- The last turning piece of a palletizing robot: it bolts to the wrist's reducer and offers a standard face for grippers.
- Datum: the reducer's output face; "out" is towards the gripper.
- Reducer: 52.6 mm centring bore and sixteen M3 threads, 8 mm deep, on a 62 mm circle.
- Gripper side: ISO 9409-1-50-4-M6, so four M6 on a 50 mm circle, a 31.5 mm pilot and a 6 mm dowel.
- A cable tube is pressed in and turns with the flange. Its end is 17.055 mm across and runs from 1.5 to 10.5 mm out.
- A 21 × 29 × 4 mm lip seal sits from the face 4 mm inwards and keeps grease out of the bore. It runs on the motor's hollow shaft, which is 21 mm across, turns much faster than the flange and ends 0.5 mm out from the face.
- Load: 295 N pull, and 43 N·m bending if a brake closes by fault.
- 150 a year; grippers are changed often.

Grippers come and go, so the M6 threads wear before anything else. That speaks for 7075-T6 over a softer alloy. The part is turned, then drilled, tapped and reamed on the mill.

The two bolt circles, 50 and 62 mm, lie close together. I set the sixteen M3 holes half a pitch round, so that they straddle the M6 threads and the dowel; 1.9 mm of metal remains between them. The M3 heads sink 9 mm from the gripper's side and leave 6 mm to clamp. At 43 N·m the worst one carries about 192 N.

The flange is 15 mm thick, which gives 10 mm of M6 thread in blind holes. Its 80 mm diameter, where the standard has 63 mm, closes well round the counterbores.

Inwards, a 52.5 mm pilot centres it in the reducer, and a boss with 3 mm wall holds the lip seal. The 17 mm bore grips the cable tube by 0.055 mm.

CAD program (CadQuery, mm):

```python
"""Tool flange. ISO 9409-1-50-4-M6. z = 0 is the reducer's output face; out, towards the gripper, is -z."""

import math
import cadquery as cq

PITCH = {2: 0.4, 3: 0.5, 4: 0.7, 5: 0.8, 6: 1, 8: 1.25, 10: 1.5, 12: 1.75, 16: 2, 20: 2.5}
TAP_DRILL = {3: 2.5, 4: 3.3, 5: 4.2, 6: 5, 8: 6.8, 10: 8.5, 12: 10.2, 16: 14, 20: 17.5}
CLEAR = {3: 3.4, 4: 4.5, 5: 5.5, 6: 6.6, 8: 9, 10: 11, 12: 13.5, 16: 17.5}
COUNTERBORE = {3: 6.5, 4: 8, 5: 10, 6: 11}
FIT = 0.1
CUP = 52
OUT_PCD, OUT_SCREW, OUT_GRIP = 62, 3, 6
HUB_SEAL = (21, 29)
TUBE_D = 18
OUTPUT_BOLTS = 16
HUB_SEAL_W = 4
TUBE_SHOULDER = -1.5
FLANGE_D, FLANGE_T, FLANGE_PCD, FLANGE_PILOT, FLANGE_DOWEL = 80, 15, 50, 31.5, 6  # ISO 9409-1-50-4-M6
FLANGE_SCREW = 6
SPIGOT_H = 3
FLANGE_THREAD = 10
DOWEL_DEPTH = 7


def chamfered(points):
    """A closed outline, with a chamfer at each corner that has a third number."""
    out = []
    for before, p, after in zip(points[-1:] + points[:-1], points, points[1:] + points[:1]):
        for q in (before, after) if len(p) == 3 else (p,):
            share = p[2] / math.dist(p[:2], q[:2]) if len(p) == 3 else 0
            out.append((p[0] + (q[0] - p[0]) * share, p[1] + (q[1] - p[1]) * share))
    return out


def hub_profile(outer, length, recess, recess_depth):
    """The boss carries the lip seal that runs on the rotor shaft's end and keeps the grease out of its bore."""
    bore = TUBE_D - 1
    pilot, (track, seal) = (CUP + 0.6 - FIT) / 2, HUB_SEAL
    return [(bore / 2, recess_depth - length, 0.8), (recess / 2, recess_depth - length), (recess / 2, -length, 0.5), (outer / 2, -length, 0.8),
            (outer / 2, 0, 0.5), (pilot, 0), (pilot, 2.5, 0.5), (seal / 2 + 3, 2.5), (seal / 2 + 3, HUB_SEAL_W, 0.3), (seal / 2, HUB_SEAL_W, 0.4), (seal / 2, 0),
            (track / 2 + 1, 0), (track / 2 + 1, TUBE_SHOULDER), (bore / 2, TUBE_SHOULDER, 0.2)]


profile = hub_profile(FLANGE_D, FLANGE_T, FLANGE_PILOT, SPIGOT_H + 1)

result = (
    cq.Workplane("XZ")
    .polyline(chamfered(profile)).close()
    .revolve(360, (0, 0), (0, 1))
    .faces("<Z").workplane(origin=(0, 0, 0))
    .polarArray(OUT_PCD / 2, 180 / OUTPUT_BOLTS, 360, OUTPUT_BOLTS)
    .cboreHole(CLEAR[OUT_SCREW], COUNTERBORE[OUT_SCREW], FLANGE_T - OUT_GRIP)
    # Blind threads; the tap drill goes three pitches further.
    .faces("<Z").workplane(origin=(0, 0, 0))
    .polarArray(FLANGE_PCD / 2, 45, 360, 4)
    .hole(FLANGE_SCREW, FLANGE_THREAD)
    .faces("<Z").workplane(origin=(0, 0, 0))
    .polarArray(FLANGE_PCD / 2, 45, 360, 4)
    .hole(TAP_DRILL[FLANGE_SCREW], FLANGE_THREAD + 3 * PITCH[FLANGE_SCREW])
    .faces("<Z").workplane(origin=(0, 0, 0))
    .pushPoints([(FLANGE_PCD / 2, 0)])
    .hole(FLANGE_DOWEL, DOWEL_DEPTH)
    .faces("<Z").workplane(origin=(0, 0, 0))
    .pushPoints([(FLANGE_PCD / 2, 0)])
    .hole(FLANGE_DOWEL - 0.2, DOWEL_DEPTH + 2)
)
```
